- Holds the front roller of a 5 kg floor robot and swivels freely with it. Normal load is 5 N; set down nose first, the robot puts its whole 50 N on the roller.
- Datum: the swivel axis, and the floor as z 0, in mm.
- Roller: 22 across, 23 wide, on a 2.5 mm steel pin whose axis is 10 behind the swivel at z 11.
- Swivel: a 5 mm steel stem with a head 8.4 across and 1.6 thick. It turns in the chassis and must stay fast in this part.
- Chassis: floor underside at z 26, with a recess 9.6 across and 3 deep round the stem.
- The surrounding well is 48 across.
- Hair, grit and water; rug edges 5 high.
- 300,000 a year.

Glass-filled nylon suits a small piece that must grip two steel pins and rub on the chassis, and moulding gives both bores and the fork in one shot.

The fork is a half-round hood, closed ahead and open behind, so hair can fall out. Its cheeks are 2.3 mm thick and stand about 0.5 mm off the roller's ends. Its farthest corner is 20 mm from the swivel axis, inside the well's 24. The foot ends at z 7.5, above a rug's edge.

A 9 mm hub rises into the chassis recess and bears on its roof, which leaves 0.2 mm between fork and floor. Hub and roof together hold the stem over 5.8 mm. The nose-first load tips it with 50 × 10 = 500 N·mm, about 6 × 500 / (5 × 5.8²) = 18 MPa at the ends of the bore.

Stem and pin are pressed into holes of 4.95 and 2.47 mm. The corners inside the hood are rounded by 1.2 mm. The hub's foot is still sharp, a notch where the tipping load bends the hub. It must be rounded too, by 0.3 mm: the chassis recess stands 0.3 mm off the hub, so this radius stays clear of its edge.

The part in CadQuery (millimetres):

```python
"""Caster fork."""

import cadquery as cq

DRAFT = 1.0
COVE = 1.2
FLOOR0 = 26
CASTER_TRAIL = 10
CASTER_D = 22
CASTER_W = 23
SIDE_VIEW = "YZ"


def arch(r, back, start, end):
    """A drafted block with a round front, from start up to end."""
    return (
        cq.Workplane("XY", origin=(0, 0, start))
        .moveTo(r, back)
        .lineTo(r, 3)
        .threePointArc((0, 3 + r), (-r, 3))
        .lineTo(-r, back)
        .close()
        .extrude(end - start, taper=DRAFT)
    )


def fork_blank():
    r = CASTER_W / 2 + 2.9
    return arch(r, -CASTER_TRAIL - 4, CASTER_D / 2 - 3.5, FLOOR0 - 0.3)


def make_caster_fork():
    """About its swivel axis, at its true height. The roller trails toward -y."""
    cheek, roof, axle = CASTER_W / 2 + 0.3, FLOOR0 - 0.3, CASTER_D / 2
    ceiling = roof - 2.6
    fork = fork_blank().cut(arch(cheek + 0.3, -30, axle - 3.5, ceiling))

    # inside corners under the roof, without its open back edge
    fork = fork.edges(
        cq.selectors.BoxSelector(
            (-cheek - 1, -CASTER_TRAIL - 2, ceiling - 0.1),
            (cheek + 1, cheek + 4, ceiling + 0.1),
        )
    ).fillet(COVE)

    boss = cq.Workplane("XY", origin=(0, 0, roof)).circle(9 / 2).extrude(3.2, taper=DRAFT)
    bore = cq.Workplane("XY", origin=(0, 0, roof - 3)).circle(4.95 / 2).extrude(7)
    axle_hole = (
        cq.Workplane(SIDE_VIEW)
        .center(-CASTER_TRAIL, axle)
        .circle(2.47 / 2)
        .extrude(20, both=True)
    )
    return fork.union(boss).cut(bore).cut(axle_hole)


result = make_caster_fork()
```
